The legs of a measuring machine end in steel balls that sit in conical sockets in its base. Design the piece that holds one ball down; 3,600 are needed a year.

Datum: the flat pad round the socket, at the ball's axis.
- The ball is 18 mm across, with its centre 4 mm below the pad.
- Its neck is 8 mm across and leans up to 34° from upright, to one side. On two of the six it leans under 2°, in any direction.
- From 11.4 mm off the ball's centre, where a cove has widened it to 9.8 mm, the neck flares, at 50° to its own axis, to the leg's 22 mm.
- At each rear corner of the base two balls sit 47 mm apart. Their necks lean away from each other, 102° apart in plan, so their two hold-down pieces stand back to back and must not touch.
- Two M4 threads in the pad lie 18 mm either side of the axis, on a line square to the lean.
- The screws are tightened to 0.3 N·m and together press the ball with about 700 N.
- That force must not depend on the height tolerances of ball and socket.
- Oil mist and handling must not rust it.

A flat plate with an open slot does the job: the neck leans out through the opening while the slot's round end bears on the ball. The prongs end 9 mm past the axis, where the flare of a neck at 34° clears them by 0.8 mm. The slot is 14.7 mm wide, which is the ball's width 5.2 mm above its centre. The plate therefore stands 1.2 mm clear of the pad, and all the screw force reaches the ball.

The bridge behind the slot is the weak section, 9.65 mm wide and 4 mm thick. With 700 N in the middle of a 36 mm span, it sees 700 × 36 / 4 / 25.7 = 245 MPa. Soft 304 stainless would yield at about that stress. Stainless 420 hardened to 46 HRC works at under a quarter of its yield.

Every edge is a flat profile, so the piece is laser cut, then hardened and tumbled. The two back corners are cut off by 11 mm: left on, they would overlap where two balls sit 47 mm apart. As cut, those two plates stand 5.7 mm clear of each other.

The part in FreeCAD (millimetres):

```python
"""Keeper. Its slot's edge bears on the ball and draws it into the socket. Z = 0 is its underside, 1.2 mm above the pad, on the ball's axis; the neck leans toward +Y"""

import math
import FreeCAD as App
import Part
from FreeCAD import Vector

END_BALL = 18
END_SINK = 4
KEEPER_W, KEEPER_T, KEEPER_ROUND, KEEPER_PITCH, KEEPER_GAP = 47, 4, 7, 36, 1.2
KEEPER_FRONT, KEEPER_BACK, KEEPER_CORNER = 9, 17, 11  # from the ball to the ends of the prongs, and to the back of the bridge, whose corners are cut off
KEEPER_SLOT = 2 * math.sqrt((END_BALL / 2) ** 2 - (END_SINK + KEEPER_GAP) ** 2)

KEEPER_HOLES = [(s * KEEPER_PITCH / 2, 0) for s in (-1, 1)]


def keeper_plate():
    half = [(KEEPER_W / 2, KEEPER_FRONT), (KEEPER_W / 2, KEEPER_CORNER - KEEPER_BACK), (KEEPER_W / 2 - KEEPER_CORNER, -KEEPER_BACK)]
    corners = [Vector(x, y, 0) for x, y in (*half, *((-x, y) for x, y in reversed(half)))]
    plate = Part.Face(Part.makePolygon([*corners, corners[0]])).extrude(Vector(0, 0, KEEPER_T))
    upright = [e for e in plate.Edges if e.BoundBox.ZLength > KEEPER_T / 2]
    return plate.makeFillet(KEEPER_ROUND, upright)


def keeper_slot():
    r = KEEPER_SLOT / 2
    end = Part.Arc(Vector(-r, 0, 0), Vector(0, -r, 0), Vector(r, 0, 0)).toShape()
    sides = Part.makePolygon([Vector(r, 0, 0), Vector(r, 2 * KEEPER_FRONT, 0), Vector(-r, 2 * KEEPER_FRONT, 0), Vector(-r, 0, 0)])
    return Part.Face(Part.Wire([end, *sides.Edges])).extrude(Vector(0, 0, KEEPER_T))


part = keeper_plate().cut(keeper_slot())
for x, y in KEEPER_HOLES:
    part = part.cut(Part.makeCylinder(4.5 / 2, KEEPER_T, Vector(x, y, 0)))

result = part
Part.show(result)
```
